Cap for the top of a small outdoor gearbox; it also holds the limit switch. Datum: centre of the cap's gasket face, x right, y rear, z up, in mm.

- Gearbox top: 42 (x) × 43.2 (y); M2.5 threads at (±18.3, ±18.8), for screws 8 long; gasket 0.4 when squeezed.
- Opening: x −10.9 to 15, y ±19, R3.2.
- A wheel turns about an axis along x at z −13.7. Its radius is 18.1 and its width 5, centred on x 0.
- The switch's mounting face lies 12.7 above that axis; M2 × 5 screws through 1.5 ears at x 9.6, y ±8.
- Three 1 mm cores run from the switch over its ear to a duct at (11, −16.6).
- A bracket swings over the cap, 32.5 from the wheel's axis.
- IP66, no load. 300 a year.

The wheel rises 4.4 mm above the gasket face, so the cap must be hollow, and the swinging bracket limits its height. I make it 8 mm high with a pocket 8 × 31 mm, 5.5 mm up. That leaves 1.1 mm over the wheel and at least 2 mm of metal.

The top is arched with 10 mm radii. They bring the clearance under the bracket from 1.9 to 5.2 mm and let rain run off.

A spigot 1 mm deep puts the switch's face 12.7 mm above the axis. As the opening reaches further to one side, the cap fits only one way round, which keeps the switch over its place. The M2 holes stay blind. A 2.5 mm groove leads the cores over the switch's ear to the duct.

Corner notches leave ears 1.7 mm thick, so 8 mm screws get almost 6 mm of thread. It is milled from 6061-T6, the inside first, then the arch.

CAD program (build123d, mm):

```python
"""Tilt cap. The arched cap; it carries the tilt limit switch."""

from build123d import *

X, Y, Z = Vector(1, 0, 0), Vector(0, 1, 0), Vector(0, 0, 1)
BOTH = (-1, 1)
CORNERS = [(a, b) for a in BOTH for b in BOTH]
QUARTER = 6.35  # 1/4-20 UNC
GLAND_THREAD = 12  # M12 x 1.5
PITCH = {2: 0.4, 2.5: 0.45, 3: 0.5, 4: 0.7, 5: 0.8, QUARTER: 1.27, GLAND_THREAD: 1.5}
TAP_DRILL = {2: 1.6, 2.5: 2.05, 3: 2.5, 4: 3.3, 5: 4.2, QUARTER: 5.1, GLAND_THREAD: 10.5}
CLEARANCE = {2: 2.2, 2.5: 2.9, 3: 3.4, 5: 5.2, QUARTER: 6.7}
CHIP_ROOM = 3  # pitches drilled under a blind thread
SPIGOT_PLAY = 0.15  # a side
HUB_END = -10.7
HUB_PLAY = 0.2
BASE_REAR = 21.6
HALF_DEPTH = BASE_REAR
POCKET_Y = 19
SCREW_Y = 18.8  # cap screws
TILT_W = 42
TILT_LEFT = HUB_END - HUB_PLAY
LEDGE_X = 15
CAP_SCREWS = [(a * 18.3, b * SCREW_Y) for a, b in CORNERS]
CAP_H, CAP_FLAT, CAP_R, CAP_EAR, NOTCH_R = 8, 12.7, 10, 1.7, 3.2
CAP_SPIGOT, CAP_POCKET, CAP_POCKET_TOP = 1, (4, 15.5), 5.5  # room for the wheel's rim
CAP_LEAD_X, CAP_LEAD_Y, CAP_LEAD_W, CAP_LEAD_TOP = 12.5, (-16, 13.5), 2.5, 1.2  # groove that leads the cores over the switch
SWITCH_Z = 5.1
SWITCH_SCREW = (8, 4.5)
SWITCH_THREAD = 4.2
CAP_SENSOR_HOLES = [(SWITCH_Z + SWITCH_SCREW[1], a * SWITCH_SCREW[0], -CAP_SPIGOT) for a in BOTH]


def frame(u0, u1, v0, v1, r=0, grow=0):
    """A rectangle with round corners, grown on all sides."""
    r = r + grow if r else 0
    return [(u0 - grow, v0 - grow, r), (u1 + grow, v0 - grow, r), (u1 + grow, v1 + grow, r), (u0 - grow, v1 + grow, r)]


TILT_PLAN = (-TILT_W / 2, TILT_W / 2, -HALF_DEPTH, HALF_DEPTH)
TILT_MOUTH = (TILT_LEFT, LEDGE_X, -POCKET_Y, POCKET_Y, NOTCH_R)
CAP_POCKET_PLAN = (-CAP_POCKET[0], CAP_POCKET[0], -CAP_POCKET[1], CAP_POCKET[1], NOTCH_R)
CAP_NOTCHES = [frame(x + (a - 2) * NOTCH_R, x + (a + 2) * NOTCH_R, y + (b - 2) * NOTCH_R, y + (b + 2) * NOTCH_R, NOTCH_R) for (x, y), (a, b) in zip(CAP_SCREWS, CORNERS)]


def level(points, z):
    return [(p[0], p[1], z) for p in points]


def outline(corners, *inner):
    """A sketch of one outline, less any inner ones."""
    with BuildSketch() as sketch:
        Polygon(*[c[:2] for c in corners], align=None)
        for u, v, *r in corners:
            if any(r):
                fillet(sketch.vertices().sort_by_distance((u, v))[0], r[0])
        for hole in inner:
            add(outline(hole), mode=Mode.SUBTRACT)
    return sketch.sketch


def pad(sketch, start, end, axis="Z", mode=Mode.ADD):
    """Extrudes a sketch between two coordinates of an axis; it lies in XY, XZ or YZ."""
    plane, way = {"X": (Plane.YZ, X), "Y": (Plane.XZ, Y), "Z": (Plane.XY, Z)}[axis]
    extrude(Pos(way * min(start, end)) * (plane * sketch), abs(end - start), dir=way, mode=mode)


def pocket(sketch, start, end, axis="Z"):
    pad(sketch, start, end, axis, Mode.SUBTRACT)


def turned(profile):
    """A solid of revolution about Z from (radius, z) points."""
    with BuildPart() as solid:
        revolve(Plane.XZ * outline(profile), Axis.Z)
    return solid.part


def bores(points, way, profile):
    """Cuts a round hole of (radius, depth) steps into the face at each point."""
    cutter = turned([(0, 0), *profile])
    with Locations(*[Plane(p, z_dir=way) for p in points]):
        add(cutter, mode=Mode.SUBTRACT)


def holes(points, way, d, depth, lead_in=0, point=False):
    mouth = [(d / 2 + lead_in, 0), (d / 2, lead_in)] if lead_in else [(d / 2, 0)]
    bores(points, way, [*mouth, (d / 2, depth), (0, depth + 0.3 * d * point)])


def tapped(points, way, d, depth):
    core, bottom = TAP_DRILL[d], depth + CHIP_ROOM * PITCH[d]
    bores(points, way, [(d / 2, 0), (d / 2, depth), (core / 2, depth), (core / 2, bottom), (0, bottom + 0.3 * core)])


with BuildSketch() as groove:
    SlotCenterPoint((CAP_LEAD_X, sum(CAP_LEAD_Y) / 2), (CAP_LEAD_X, CAP_LEAD_Y[1]), CAP_LEAD_W)
with BuildPart() as cap:
    pad(outline(frame(*TILT_PLAN)), 0, CAP_H)
    arch = frame(-CAP_FLAT - CAP_R, CAP_FLAT + CAP_R, CAP_H - 3 * CAP_R, CAP_H, CAP_R)
    pad(outline(arch), -TILT_W, TILT_W, "X", Mode.INTERSECT)
    for notch in CAP_NOTCHES:
        pocket(outline(notch), CAP_EAR, CAP_H)
    pad(outline(frame(*TILT_MOUTH, -SPIGOT_PLAY)), -CAP_SPIGOT, 0)
    pocket(groove.sketch, -CAP_SPIGOT, CAP_LEAD_TOP)
    pocket(outline(frame(*CAP_POCKET_PLAN)), -CAP_SPIGOT, CAP_POCKET_TOP)
    holes(level(CAP_SCREWS, 0), Z, CLEARANCE[2.5], CAP_EAR)
    tapped(CAP_SENSOR_HOLES, Z, 2, SWITCH_THREAD)

result = cap.part
```
